A fixed axle is needed for the free-running crank of a small gripper, 2,000 a year.

The base's front face is the datum. An M3 stud stands out of it on the crank's axis. The crank turns on a brass bush with a 5.5 mm bore, 6.7 mm long and 8.5 mm across at its rear end. That rear end should run about 2.05 mm in front of the datum. An 8 mm washer and a lock nut, tightened to 0.7 N·m, close the stack. The nut must not pinch the bush; leave it 0.1 mm of end play.

The crank pushes sideways with 230 N, centred about 4.5 mm in front of the datum. If the pivots ran without friction this could double. The axle must not rock, or the gear teeth lose their centres.

Two screw heads, 5.7 mm across, sit on the base 8.8 mm from the axis.

A bare M3 stud would bend and wear, so a sleeve goes over it and the nut clamps the sleeve to the base. The bush then turns on the sleeve and feels none of the clamping.

The total length is 8.8 mm: a 2 mm foot, the 6.7 mm bush and 0.1 mm of end play. The journal is 5.47 mm in diameter, 0.03 mm under the bore.

The foot decides whether it rocks. A new M3 lock nut can use up to 0.43 N·m just to turn on the thread, so at 0.7 N·m I count on a pull of only (0.7 − 0.43) / (0.2 × 0.003) = 450 N. On a 10 mm foot this resists 450 × 5 mm = 2.3 N·m. The crank applies 230 N × 4.5 mm = 1.0 N·m, or 2.1 without friction. So the foot holds in both cases, but barely in the second: the nut must get its full 0.7 N·m. The journal's own end would hold only 1.2, which is too little without friction, and leaves little to spare with it if the nut is under-tightened. The foot still clears the screw heads by 0.9 mm.

I turn it from 303 stainless, with a 3.1 mm bore to locate closely on the stud and a chamfer to lead the bush on.

The model, in build123d:

```python
"""Idler post."""

from build123d import *

T = 2  # every plate
RUN_FIT = 0.03
END_PLAY = 0.1
LEAD_IN = 0.3
BUSH_NOSE = 0.8
PLATE_GAP = BUSH_NOSE + END_PLAY / 2
LAYER = PLATE_GAP + T
LINK_Y = -PLATE_GAP
FINGER_Y = LINK_Y - LAYER
CRANK_Y = FINGER_Y - LAYER
IDLER_BORE = 5.5
IDLER_NOSE = 0.2
POST_FOOT_D, POST_FOOT_H, POST_BORE = 10, 2, 3.1
IDLER_HUB_H = -CRANK_Y - POST_FOOT_H - END_PLAY / 2
IDLER_BUSH_H = IDLER_HUB_H + T + IDLER_NOSE
POST_H = POST_FOOT_H + IDLER_BUSH_H + END_PLAY
LOW = (Align.CENTER, Align.CENTER, Align.MIN)

with BuildPart() as post:
    Cylinder(POST_FOOT_D / 2, POST_FOOT_H, align=LOW)
    Cylinder((IDLER_BORE - RUN_FIT) / 2, POST_H, align=LOW)
    chamfer(post.edges().filter_by(GeomType.CIRCLE).sort_by(Axis.Z)[-1], LEAD_IN)
    Hole(POST_BORE / 2)

result = post.part
```
